- Swings on a robot's wrist pitch axis and carries the servo that rolls the hand.
- Datum: where the two axes cross at right angles. x runs along the pitch axis.
- At x = 35 mm a driving horn meets the cradle from outside: two M2.5 threads, 14 mm apart. Their heads face inward and need a straight key.
- At x = -15 mm a one-way torque pivot, free the other way, enters from outside: an 8 mm shaft with flats 6 mm apart, which must turn with the cradle.
- Roll servo: 21 mm thick, from x = -10.5 to 30.5 mm, centred on the pitch axis. On one broad side it has M2.5 threads at x = 2 and 20 mm, 22 mm apart, and a plug socket, 7 x 3.9 mm with its key, at x = 11 mm.
- Torque: 3 N m peak from the horn, 1 N m from the pivot.
- Two a year; light weight matters.

Two supports face each other with a servo between them, so a U of sheet does the job: 2 mm 5052-H32, laser-cut, bent twice and 50 mm across its outer faces.

The web lies against the servo's side, which puts the pitch axis 12.5 mm above its outer face. Each leg stands 2.5 mm off the case, enough to clear the 2 mm inside bend.

At peak torque each horn screw carries 3 / 0.014 = 214 N. On 2.5 x 2 mm that is 43 MPa, which plain sheet bears easily. The bend of the horn's leg works harder: it passes the torque into the web as twist, over a width of 22 mm. That is about 3 x 3 / (0.022 x 0.002²) = 102 MPa of shear, and 5052-H32 yields in shear at about 110 MPa. So 2 mm is thick enough, with little to spare.

The opposite leg has a hole with two flats for the pivot's shaft, 0.1 mm wider than its flats. Beside it are two 4 mm holes in line with the horn's screws. The key goes through them before the roll servo is in place. A 9 mm hole in the web lets the servo's plug through.

CAD program (CadQuery, mm):

```python
"""Wrist cradle."""

import cadquery as cq

CLEAR = {2.5: 2.9, 3: 3.4, 4: 4.5, 5: 5.5, 6: 6.6}
SERVO_NEAR = 10.5
SERVO_FAR = 30.5
SERVO_W = 21
HORN_R = 7
SERVO_SIDE_X = (2, 20)
SERVO_SIDE_Z = 11
SERVO_SOCKET_X = 11
BRACKET_T, SERVO_GAP = 2, 2.5
IDLER_SHAFT, IDLER_FLATS, KEY_HOLE = 8, 6, 4  # the key reaches the horn's screws through the cradle's idler leg
CRADLE_W = 30
CRADLE_HORN_W = 22
CRADLE_IDLER_W = 24
PITCH_HORN_X = SERVO_FAR + SERVO_GAP + BRACKET_T
IDLER_X = -SERVO_NEAR - SERVO_GAP - BRACKET_T
CRADLE_AXIS = SERVO_W / 2 + BRACKET_T  # the pitch axis, above the web's underside
CRADLE_H = CRADLE_AXIS + 7
BEND_IN = BRACKET_T  # the bends' inner and outer radii
BEND_OUT = BEND_IN + BRACKET_T


def leg(x, inward, wide):
    """A leg with its outside face at x, its bend, and a tongue that reaches 5 into the web."""
    inside = x + inward * BRACKET_T
    tongue = x + inward * (BEND_OUT + 5)
    return (
        cq.Workplane("XZ")
        .polyline([
            (x, CRADLE_H), (x, 0), (tongue, 0),
            (tongue, BRACKET_T), (inside, BRACKET_T), (inside, CRADLE_H),
        ])
        .close()
        .extrude(wide / 2, both=True)
        .edges(cq.selectors.NearestToPointSelector((x, 0, 0)))
        .fillet(BEND_OUT)
        .edges(cq.selectors.NearestToPointSelector((inside, 0, BRACKET_T)))
        .fillet(BEND_IN)
        .edges("|X and >Z")
        .fillet(4)
    )


def idler_section(play=0):
    """The end of the idler's shaft, with its flats toward y, as long as the leg is thick."""
    plane = cq.Workplane("YZ", origin=(IDLER_X, 0, CRADLE_AXIS))
    flats = plane.rect(IDLER_FLATS + play, 2 * IDLER_SHAFT).extrude(BRACKET_T)
    return plane.circle(IDLER_SHAFT / 2 + play).extrude(BRACKET_T).intersect(flats)


web_start, web_end = IDLER_X + BEND_OUT, PITCH_HORN_X - BEND_OUT
web = (
    cq.Workplane("XY", origin=((web_start + web_end) / 2, 0, 0))
    .rect(web_end - web_start, CRADLE_W)
    .extrude(BRACKET_T)
    .edges("|Z")
    .fillet(2)
)

horn_points = [(s * HORN_R, 0) for s in (-1, 1)]
key_holes = (
    cq.Workplane("YZ", origin=(IDLER_X, 0, CRADLE_AXIS))
    .pushPoints(horn_points)
    .circle(KEY_HOLE / 2)
    .extrude(BRACKET_T)
)
horn_holes = (
    cq.Workplane("YZ", origin=(PITCH_HORN_X, 0, CRADLE_AXIS))
    .pushPoints(horn_points)
    .circle(CLEAR[2.5] / 2)
    .extrude(-BRACKET_T)
)
servo_holes = (
    cq.Workplane("XY")
    .pushPoints([(x, s * SERVO_SIDE_Z) for x in SERVO_SIDE_X for s in (-1, 1)])
    .circle(CLEAR[2.5] / 2)
    .extrude(BRACKET_T)
)
socket = cq.Workplane("XY").center(SERVO_SOCKET_X, 0).circle(9 / 2).extrude(BRACKET_T)  # the roll servo's plug

result = (
    web
    .union(leg(IDLER_X, 1, CRADLE_IDLER_W))
    .union(leg(PITCH_HORN_X, -1, CRADLE_HORN_W))
    .cut(idler_section(0.1))
    .cut(key_holes)
    .cut(horn_holes)
    .cut(servo_holes)
    .cut(socket)
)
```
